Four swinging arms on a palletiser's gripper lift an empty wooden pallet by the edge of its deck. We need 160 a year, one shape for both ends of a shaft.

Measured from the shaft's axis, with the arm hanging:
- Shaft: 20 mm, with a 6 mm cross pin through arm and shaft.
- The pallet's edge is 30 mm inboard. The arm enters a gap 78 mm high and 250 wide beneath the deck. The deck is 44 mm thick there.
- The gripper's jaws end 408 mm down; keep the deck at least 30 mm below them.
- A suction cup's holder fixes to either flat side with two M6 screws 20 mm apart, centred 440 mm down. The cup must hang upright when the arm has swung 14° inward.
- Worst load, on two arms: 140 N lift each, and 57 N each along the shaft.
- The arm's own weight counts against the payload.

The loads are small and the arm is long, so weight matters more than strength. I cut it from 15 mm 6061 plate.

The toe's top is 495 mm below the shaft. With 44 mm of deck on it, the pallet stays 43 mm under the jaws. The toe reaches 75 mm inboard, so 45 mm of it lie under the deck. It tapers from 21 mm at the arm to 13 at the tip and enters the 78 mm gap easily.

The sideways push governs. Its 25 N m just below the hub gives 17 MPa across the 15 mm thickness. The arm narrows from 40 mm at the hub to 30 at the toe.

The 20 mm bore and the 6 mm pin hole are reamed. Two M6 threads go right through, so the holder fits on either side. Their line is turned by 14°, which sets the cup upright once the arm swings in.

CAD program (CadQuery, mm):

```python
"""Hook arm. Hangs along -y from its shaft; the toe points along -x, under the pallet's deck."""

import math
import cadquery as cq

BUSH = dict(bore=20, d=24, rim=28, rim_t=2, length=18)
HOOK_IN = 5  # travel of the rack that swings the arm inward; it turns a pinion on the arm's shaft
MODULE = 2
PINION_TEETH = 20
PINION_R = MODULE * PINION_TEETH / 2
HOOK_T, HOOK_HUB, HOOK_W, HOOK_DROP, HOOK_TOE, HOOK_TOE_H = 15, 40, 30, 495, 75, 25
CROSS_PIN = 6
CUP_SCREWS = 20
CUP_DROP = 440
CUP_TILT = round(math.degrees(HOOK_IN / PINION_R))

# the cup stands upright when the arm is swung in
cup_seat = cq.Workplane("XY", origin=(0, -CUP_DROP, 0)).transformed(rotate=(0, 0, CUP_TILT))

hub, half, heel = HOOK_HUB / 2, HOOK_W / 2, -HOOK_DROP - HOOK_TOE_H
face = (
    cq.Sketch()
    .polygon([(hub, hub), (-hub, hub), (-hub, -3 * hub), (-half, -HOOK_DROP), (-HOOK_TOE, -HOOK_DROP),
              (-HOOK_TOE, heel + 12), (half, heel), (hub, -3 * hub), (hub, hub)])
    .vertices("not <X")
    .fillet(10)
    .reset()
    .vertices("<X")
    .fillet(4)
    .reset()
    .circle(BUSH["bore"] / 2, mode="s")
)
cross_pin = cq.Workplane("YZ").circle(CROSS_PIN / 2).extrude(hub, both=True)
cup_screws = cup_seat.rarray(1, CUP_SCREWS, 1, 2).circle(6 / 2).extrude(HOOK_T / 2, both=True)

arm = (
    cq.Workplane("XY")
    .placeSketch(face)
    .extrude(HOOK_T / 2, both=True)
    .cut(cross_pin)
    .cut(cup_screws)
)

result = arm
```
